This part shuts the 250 mm seat of a steam and water valve, and has a small port in its middle that a pilot closes. Heights are from the lower edge of the seat's cone.

The seat's cone is 30° from the axis, 250 mm across at height 0 and 6 mm high. Four ribs, bored to 274 mm, guide the disc from height 17 upward over 92 mm of lift. The pilot (42 HRC) comes down with a 45° cone and needs a port of 50 mm, with its edge at 71.35.

A cap that carries the balance piston sits on the disc at 34.35. From that face up, the cap has a 122 mm centring bore 18 high, then an M120x2 thread to 44. An 8 mm locking pin enters 9 mm above the face and reaches 11 mm into the disc.

Line pressure of 25 bar presses down with 123 kN, and the pilot adds 77 kN. Service is up to 350 °C. We build 300 a year.

The disc must seal on two cones, one at its rim and one at its port, and both must be true to the cap's centring bore. I forge it in 13Cr stainless steel, turn it, harden it to 34 HRC and grind cones, rim and register. The pilot is harder, which guards against galling.

The plate is 40 mm thick. As a plain plate on a 250 mm circle it sees 1.24 × 2.5 × (125/40)² = 30 MPa from the pressure. The pilot's 77 kN enters through a boss that makes the middle 80 mm deep.

The outer cone is 26 mm high, so it starts inside the seat's bore and leads the disc in. The rim is 273.5 mm, 0.25 mm clear of the ribs all round, and lets the disc settle on its seat.

The boss has a 121.92 mm register below its thread, with a 4 mm relief between them. The pin's hole is blind, 14 mm deep, and does not reach the port.

The model, in FreeCAD:

```python
"""Disc. Here z = 0 is its underside; with the disc shut, that is 5.65 mm below the lower edge of the seat's cone, from which the brief counts."""

import math
import FreeCAD as App
import Part
from FreeCAD import Vector

GUIDE_D = 274
CONE = math.tan(math.radians(30))
RELIEF = 4
DISC_D, DISC_T, DISC_CONE_H, DISC_H = GUIDE_D - 0.5, 40, 26, 80
DISC_TIP_R = DISC_D / 2 - DISC_CONE_H * CONE
PORT_D, PORT_CONE_H = 50, 3  # the pilot's seat, at 45 degrees
REGISTER_D, REGISTER_H, DISC_THREAD = 122, 18, 120  # the disc's boss centres the cap below its M120x2
BOSS_D = REGISTER_D - 0.08
DISC_PIN_D = 8
DISC_PIN_DEPTH = 14
CHAMFER = 1.5


def disc_blank():
    """Below, the cone and the rim that runs on the body's ribs; on top of the boss, the pilot's seat."""
    r, port, register, boss, step = DISC_D / 2, PORT_D / 2, BOSS_D / 2, DISC_THREAD / 2, DISC_T + REGISTER_H
    points = [
        (port, 0), (DISC_TIP_R, 0), (r, DISC_CONE_H),
        (r, DISC_T - CHAMFER), (r - CHAMFER, DISC_T),
        (register, DISC_T), (register, step),
        (boss - 1.5, step), (boss - 1.5, step + RELIEF), (boss, step + RELIEF),
        (boss, DISC_H - CHAMFER), (boss - CHAMFER, DISC_H),
        (port + PORT_CONE_H, DISC_H), (port, DISC_H - PORT_CONE_H),
    ]
    profile = Part.makePolygon([Vector(x, 0, z) for x, z in points + points[:1]])
    return Part.Face(profile).revolve(Vector(0, 0, 0), Vector(0, 0, 1), 360)


pin_hole = Part.makeCylinder(
    DISC_PIN_D / 2,
    DISC_PIN_DEPTH + 1,  # runs 1 mm out of the boss
    Vector(0, BOSS_D / 2 - DISC_PIN_DEPTH, DISC_T + REGISTER_H / 2),
    Vector(0, 1, 0),
)

result = disc_blank().cut(pin_hole)
Part.show(result)
```
